Three swinging blades spin at 3100 rpm under a mower. This guard surrounds them and rises and falls with their motor.

Datum: blade underside on the disc axis, z up, front -y.

- Motor cup: flat underside at z 29, radius 45; three fixing points for 3.9 mm thread-forming screws at radius 35, at 30°, 150° and 270°. Screw heads hang from it to z 25 within radius 23.5, a seal housing to 21.5 within 13.5.
- Blade tips: radius 110, z 0 to 0.6. Disc bosses reach z 11.
- Service lock: a 7 mm hole in the disc at radius 58 must line up with one here at 75°.
- Fixed ribs above come down to z 33; a fixed wall stands at radius 126 at the sides and rear.
- Lowest setting: blades 25 mm above ground.
- Grass must enter from the front, fingers must not.
- Wet cuttings, stones. 20,000 a year.

Polypropylene bends under a stone instead of cracking, and wet cuttings wash off it easily. The shield is a shallow bell with a 2.2 mm wall, in a tool with a straight pull.

Its outside radius is 118. That leaves about 5 mm round the blade tips and 8 mm to the fixed wall. The rim ends 5 mm below the blades, so an object sliding along the ground meets plastic first; at the lowest setting it still clears the ground by 20 mm.

A closed rim would press the grass flat before it was cut. The front 100° therefore has twenty-nine slots, 4 mm wide at the rim and running up to 6 mm above the blades. Grass stands up through them.

Fingers do not get through. The blade tips turn only 8 mm behind the outside of the slots, and ISO 13857 asks for 80 mm behind a slot 8 to 10 mm wide. Behind a slot of 4 mm, 2 mm is enough. The slots stand 3.5° apart, with their top corners rounded to 1 mm. They leave 3.2 mm of plastic between them and keep 55% of the front open, against 66% with fifteen slots of 9.5 mm, which would let a finger in. That share does not prove that wet grass still comes through slots this narrow, so a printed sample must mow a wet lawn before the tool is ordered. A hand can still reach the blades from under the rim, so the mower must be stopped first.

Twelve low ribs stiffen the top outside the motor cup. They end at z 32, under the fixed ribs. A 52 mm opening clears the screw heads, and a 7 mm hole takes the locking screwdriver.

CAD program (build123d, mm):

```python
"""Blade shield."""

import math
from build123d import *

BIG = 3.9
SMALL = 2.9
CLEAR = {BIG: 4.5, SMALL: 3.4, 4: 4.5}
LOCK_HOLE_R = 58
LOCK_HOLE_ANGLE = 75
CUP_R = 45
CUP_Z = (29, 124)
SHIELD_SCREWS_R = 35
SHIELD_R, SHIELD_WALL, SHIELD_RIM = 118, 2.2, -5
COMB_SLOT, COMB_TOP, COMB_ANGLES = 3.5, 6, [221 + 3.5 * k for k in range(29)]  # slots that let grass in at the front; 4 mm wide at the rim, which keeps fingers out


def mirrored(half):
    """A whole outline from its right half."""
    return [*half, *((-u, v, r) for u, v, r in reversed(half) if u)]


def rounded(corners, inset=0.0, plane=Plane.XY):
    """A closed outline through corners (u, v, radius), moved in by inset."""
    points = [Vector(c[0], c[1]) for c in corners]
    hand = math.copysign(1, sum(a.cross(b).Z for a, b in zip(points, points[1:] + points[:1])))
    bends = []
    for k, corner in enumerate(corners):
        come, go = (points[k] - points[k - 1]).normalized(), (points[(k + 1) % len(points)] - points[k]).normalized()
        turn = math.atan2(come.cross(go).Z, come.dot(go))
        left = Vector(-come.Y - go.Y, come.X + go.X).normalized()
        tip = points[k] + left * (hand * inset / math.cos(turn / 2))
        radius = max(corner[2] - inset * hand * math.copysign(1, turn), 0.3) if corner[2] else 0
        leg, sag = radius * abs(math.tan(turn / 2)), radius * (1 / math.cos(turn / 2) - 1)
        bends.append([plane.from_local_coords(p) for p in (tip - come * leg, tip + left * math.copysign(sag, turn), tip + go * leg)])
    edges = []
    for bend, after, corner in zip(bends, bends[1:] + bends[:1], corners):
        edges += [Edge.make_three_point_arc(*bend)] if corner[2] else []
        edges.append(Edge.make_line(bend[2], after[0]))
    return Wire(edges)


def level(z):
    return Plane.XY.offset(z)


def along(x):
    """The plane at x, with u = y and v = z."""
    return Plane.YZ.offset(x)


def prism(corners, start, end, draft=0.0, inset=0.0, planes=level):
    """An outline drawn from start to end; it narrows by the draft on the way."""
    lean = abs(end - start) * math.tan(math.radians(draft))
    if not draft:
        return Solid.extrude(Face(rounded(corners, inset, planes(start))), planes(end).origin - planes(start).origin)
    return Solid.make_loft([rounded(corners, inset, planes(start)), rounded(corners, inset + lean, planes(end))], ruled=True)


def oblong(width, length, radius=0.0, x=0.0, y=0.0):
    return [(x + i * width / 2, y + j * length / 2, radius) for i, j in ((-1, -1), (1, -1), (1, 1), (-1, 1))]


def post(d, start, end, x=0.0, y=0.0, draft=0.0, planes=level):
    """A round pin or hole, d across at start; it narrows by the draft toward end."""
    way = planes(end).origin - planes(start).origin
    foot = Plane(planes(start).from_local_coords((x, y)), x_dir=planes(start).x_dir, z_dir=way)
    if not draft:
        return Solid.make_cylinder(d / 2, way.length, foot)
    return Solid.make_cone(d / 2, d / 2 - way.length * math.tan(math.radians(draft)), way.length, foot)


def turned(profile):
    """A body of revolution about z through corners (r, z) or (r, z, radius)."""
    return Solid.revolve(Face(rounded([(*c, 0)[:3] for c in profile], 0, Plane.XZ)), 360, Axis.Z)


def polar(radius, count, first=0.0):
    return [(radius * math.cos(a), radius * math.sin(a)) for a in (math.radians(first + 360 * k / count) for k in range(count))]


def spun(shape, angles):
    return [shape.rotate(Axis.Z, a) for a in angles]


def rib(a, b, start, end, thick=1.8, draft=0.7):
    """A rib from a to b in plan; thick at start."""
    way = Vector(*b) - Vector(*a)
    middle = (Vector(*a) + Vector(*b)) / 2
    return prism(oblong(way.length, thick), start, end, draft).rotate(Axis.Z, math.degrees(math.atan2(way.Y, way.X))).translate(middle)


SHIELD_SCREWS = polar(SHIELD_SCREWS_R, 3, 30)
LOCK_HOLE = polar(LOCK_HOLE_R, 1, LOCK_HOLE_ANGLE)[0]


def shield_body(inset):
    top = CUP_Z[0] - inset
    return turned([(0, top), (SHIELD_R - 24 - inset * 0.3, top, 22 - inset), (SHIELD_R - 1 - inset, 14 - inset * 0.5, 12 - inset), (SHIELD_R - inset, SHIELD_RIM - inset), (0, SHIELD_RIM - inset)])


def comb():
    return spun(prism(mirrored([(COMB_SLOT / 2 + 0.3, SHIELD_RIM - 1, 0), (COMB_SLOT / 2 - 0.3, COMB_TOP, 1)]), SHIELD_R - 6, SHIELD_R + 2, planes=along), COMB_ANGLES)


top = CUP_Z[0]
with BuildPart() as shield:
    add(shield_body(0))
    add([shield_body(SHIELD_WALL), *comb()], mode=Mode.SUBTRACT)
    add(spun(rib((CUP_R + 2, 0), (SHIELD_R - 32, 0), top - 1, top + 3, 1.6), range(0, 360, 30)))
    add([post(52, top - 4, top + 1), post(7, top - 4, top + 1, *LOCK_HOLE), *(post(CLEAR[BIG], top - 4, top + 1, x, y) for x, y in SHIELD_SCREWS)], mode=Mode.SUBTRACT)

result = shield.part
```
